Each driven wheel of a tow tractor runs on two 25 × 52 × 15 mm ball bearings, and this part keeps their inner rings apart on a 25 mm shaft. From the inner bearing's outward face, the housing's shoulders for the outer rings stand at 0.2 and 42 mm, and the outer rings must keep 0.2 mm of end float. The wheel nut clamps both inner rings through the part with 27 kN. The rings' bore corners are rounded by 1 mm and their shoulders measure about 33.6 mm across; the housing's bore there is 46 mm. It turns with the shaft in a sealed space. Two go into each tractor, so 200 are made a year.

Length is what matters here. The housing's shoulders are 41.8 mm apart, so a 42 mm spacer gives the 0.2 mm of float. If it were shorter than the shoulders' distance, the nut would load the balls instead of the spacer.

The outside diameter is 32 mm, just under the rings' 33.6 mm shoulders, so it can't touch the seals. The bore of 25.2 mm slides over the shaft with 0.2 mm of play.

The clamp load is highest at the end faces. With 0.5 mm chamfers outside and the rings' 1 mm corners inside, contact runs from 27 to 31 mm across, or 182 mm². That gives 27,000 / 182 = 148 MPa. In 42CrMo4 the faces won't settle, so the nut keeps its tension.

It is turned from bar. Both faces must be square to the bore, or they would bend the shaft.

The part in CadQuery (millimetres):

```python
"""Bearing spacer. z runs outward along the shaft from the tractor's middle; the inner bearing's outward face is at z = 224."""

import cadquery as cq

CARRIER_XS = (209, 281)

start, end = CARRIER_XS[0] + 15, CARRIER_XS[1] - 15
lead = 0.5  # every outer corner has a lead-in chamfer

spacer = (
    cq.Workplane("XY", origin=(0, 0, start))
    .circle(32 / 2)
    .circle(25.2 / 2)
    .extrude(end - start)
    .faces("|Z")
    .edges()
    .chamfer(lead)
)

result = spacer
```
